We need the cover for a bench wire-stripping machine, closing its sides and top over a motor and 220 V wiring. It must lift straight up, come off only with a tool, leave no gap above 4 mm and be earthed through the front plate.

Measure from the front plate's outer face and the base's top. The steel front plate is 10 mm thick, 118 wide and 132.4 high, with its upper corners cut off 20 × 45°. Each side edge has M4 threads 5 mm behind the face, 22 and 104 mm up. The rear panel has the same corners, is 116.8 wide and 132.4 high, and its outer face lies 143 mm back. The base is 120 wide.

Two 2 mm steel lugs, joined permanently to the inner sides 121 to 141 mm back, hold the rear edge to the panel. One side takes a flat rating plate, 95 × 63 mm. Dry, dusty workshop; 1,000 a year.

Flat sides and a bevelled top can come from one sheet: DC01 steel, 1 mm thick, laser-cut and bent four times by 45°. That needs no tool of its own at 1,000 a year. The underside stays open, so the cover lifts straight off.

The sides stand 118 mm apart inside, to fit the front plate. Four 4.5 mm holes take M4 screws into its edges, so opening takes a screwdriver. The lower edges hang 0.3 mm above the base. The screws therefore set the height, and the sheet doesn't land on the base first. The roof clears both end plates by 0.6 mm.

At 145 mm long, the cover is flush with the front plate and reaches 2 mm past the rear panel, whose sides it clears by 0.6 mm. Low-carbon steel lets the lugs be spot welded on before powder coating. The joint with the front plate stays bare, for the earth.

The part in build123d (millimetres):

```python
"""Cover. Origin in the middle of the lower edge of the front plate's outer face, level with the base's top; y is up, and the cover runs back along -z. Four bends of 45 degrees."""

import math
from build123d import *

WIDTH = 120
HEIGHT = 155
CLEAR = {3: 3.4, 4: 4.5, 5: 5.5}
FOOT_H = 12
BASE_T = 9
BASE_TOP = FOOT_H + BASE_T
COVER_L, COVER_T, COVER_BEND = 145, 1, 1.5
COVER_BEVEL = 20
COVER_GAP = 0.3  # above the base
COVER_H = HEIGHT - BASE_TOP
COVER_SCREW_H = (22, 104)  # above the base
PLATE_T = 10
PLATE_W = WIDTH - 2 * COVER_T


def gable(width, height, bevel, bottom=0):
    """Corners of the housing's section."""
    half = width / 2
    return [(-half, bottom), (half, bottom), (half, height - bevel), (half - bevel, height), (bevel - half, height), (-half, height - bevel)]


inner_bevel = COVER_BEVEL - COVER_T * (2 - math.sqrt(2))
with BuildPart() as cover:
    with BuildSketch() as outside:
        Polygon(*gable(WIDTH, COVER_H, COVER_BEVEL, COVER_GAP), align=None)
        fillet(outside.vertices().sort_by(Axis.Y)[2:], COVER_BEND + COVER_T)
    extrude(amount=-COVER_L)
    with BuildSketch() as inside:
        Polygon(*gable(PLATE_W, COVER_H - COVER_T, inner_bevel), align=None)
        fillet(inside.vertices().sort_by(Axis.Y)[2:], COVER_BEND)
    extrude(amount=-COVER_L, mode=Mode.SUBTRACT)
    with BuildSketch(Plane.YZ):
        with Locations(*[(h, -PLATE_T / 2) for h in COVER_SCREW_H]):
            Circle(CLEAR[4] / 2)
    extrude(amount=WIDTH, both=True, mode=Mode.SUBTRACT)

result = cover.part
```
